- Closes the top of a robot's upper-arm tube and carries the two plates that hold the elbow motor.
- Datum: centre of the tube's end; z up, y to the back, x across.
- Tube: 27 x 17 mm inside (x by y), with 3.4 mm holes in both x sides at z −6 and −18.
- Motor plates: 1.9 mm thick, inner faces at x ±22. At z 5 they have 3.4 mm holes at y −2 and 5.5, and 3 mm pin holes at y −8.5 and 12.
- Plastic cover: rests on two points at x ±8, y 16.2, z 5, with 3.4 mm holes.
- The motor's case begins at z 11 and lies ahead of y −7, where its sockets face back.
- A lead with a 10 x 4.5 mm plug passes from the tube to the motor, then needs a soft lining.
- Load: about 12 N m peak about x. No play may remain in the tube.
- 200 a year; it moves with the arm, so weight counts.

Tube, plates and cover meet here from three directions, so one milled block of 6061 holds them all in line.

The lower part is a 26.8 x 16.8 mm plug, 24 mm long. It slides in with 0.1 mm a side, which epoxy fills, and M3 screws hold it from both sides. The flange above is 44 mm wide, to meet both plates, and 10 mm thick, which leaves 1 mm under the motor.

Each flange end has two M3 threads that clamp the plate and two 3 mm pin holes that take the moment. The pins stand 20.5 mm apart, so each sees 12,000 / 2 / 20.5 = 290 N. Over 8.1 mm of pin in the block, that is 12 MPa.

A 12.5 mm bore runs through the middle. The plug's diagonal is 11 mm, so it passes, and a slit silicone tube is squeezed in afterwards. Two M3 threads in the back take the cover.

CAD program (CadQuery, mm):

```python
"""Head block."""

import cadquery as cq

MINUS_Y = (0, -1, 0)
SIDES = (-1, 1)
LEAD_IN = 0.4
PITCH = {2: 0.4, 2.5: 0.45, 3: 0.5, 4: 0.7, 6: 1}
PIN_D = 3
PIN_LENGTH = 10
MEDIUM_HEIGHT = 44
TUBE_W = 30
TUBE_D = 20
TUBE_WALL = 1.5
PLUG_W, PLUG_D = TUBE_W - 2 * TUBE_WALL - 0.2, TUBE_D - 2 * TUBE_WALL - 0.2  # what slides into a tube
HEAD_FLANGE = 10
HEAD_PLUG = 24
HEAD_FRONT = -12
HEAD_BACK = 16.2
HEAD_TUBE_SCREWS, HEAD_PLATE_SCREWS, HEAD_PLATE_PINS, CUFF_SCREW_X = (6, 18), (-2, 5.5), (-8.5, 12), 8
LINER_HOLE = 12.5


def drill(body, points, along, d, depth, thread=False):
    """Cuts blind holes with a conical end; a threaded one has its core drilled deeper."""
    r = d / 2
    profile = [(0, 0), (r, 0), (r, depth)]
    if thread:
        core, end = (d - PITCH[d]) / 2, depth + 3 * PITCH[d]
        profile += [(core, depth), (core, end), (0, end + 0.6 * core)]
    else:
        profile += [(0, depth + 0.6 * r)]
    tool = cq.Workplane("XZ").polyline(profile).close().revolve(360, (0, 0), (0, 1)).val()
    for point in points:
        body = body.cut(cq.Workplane(obj=tool.moved(cq.Location(cq.Plane(origin=point, normal=along)))))
    return body


plug = (
    cq.Workplane("XY")
    .workplane(offset=-HEAD_PLUG)
    .rect(PLUG_W, PLUG_D)
    .extrude(HEAD_PLUG)
    .edges("|Z")
    .fillet(1)
    .faces("<Z")
    .edges()
    .chamfer(LEAD_IN)
)
flange = (
    cq.Workplane("XY")
    .center(0, (HEAD_FRONT + HEAD_BACK) / 2)
    .rect(MEDIUM_HEIGHT, HEAD_BACK - HEAD_FRONT)
    .extrude(HEAD_FLANGE)
    .edges("|Z")
    .fillet(1.5)
)
head_way = (
    cq.Workplane("XY")
    .workplane(offset=-HEAD_PLUG)
    .circle(LINER_HOLE / 2)
    .extrude(HEAD_PLUG + HEAD_FLANGE)
)
tube_screws = (
    cq.Workplane("YZ")
    .pushPoints([(0, -z) for z in HEAD_TUBE_SCREWS])
    .circle(3 / 2)
    .extrude(PLUG_W, both=True)
)

head = plug.union(flange).cut(head_way).cut(tube_screws)
for s in SIDES:
    screws = [(s * MEDIUM_HEIGHT / 2, y, HEAD_FLANGE / 2) for y in HEAD_PLATE_SCREWS]
    pins = [(s * MEDIUM_HEIGHT / 2, y, HEAD_FLANGE / 2) for y in HEAD_PLATE_PINS]
    head = drill(head, screws, (-s, 0, 0), 3, 7, thread=True)
    head = drill(head, pins, (-s, 0, 0), PIN_D, PIN_LENGTH - 1)
head = drill(head, [(s * CUFF_SCREW_X, HEAD_BACK, HEAD_FLANGE / 2) for s in SIDES], MINUS_Y, 3, 6.5, thread=True)

result = head
```
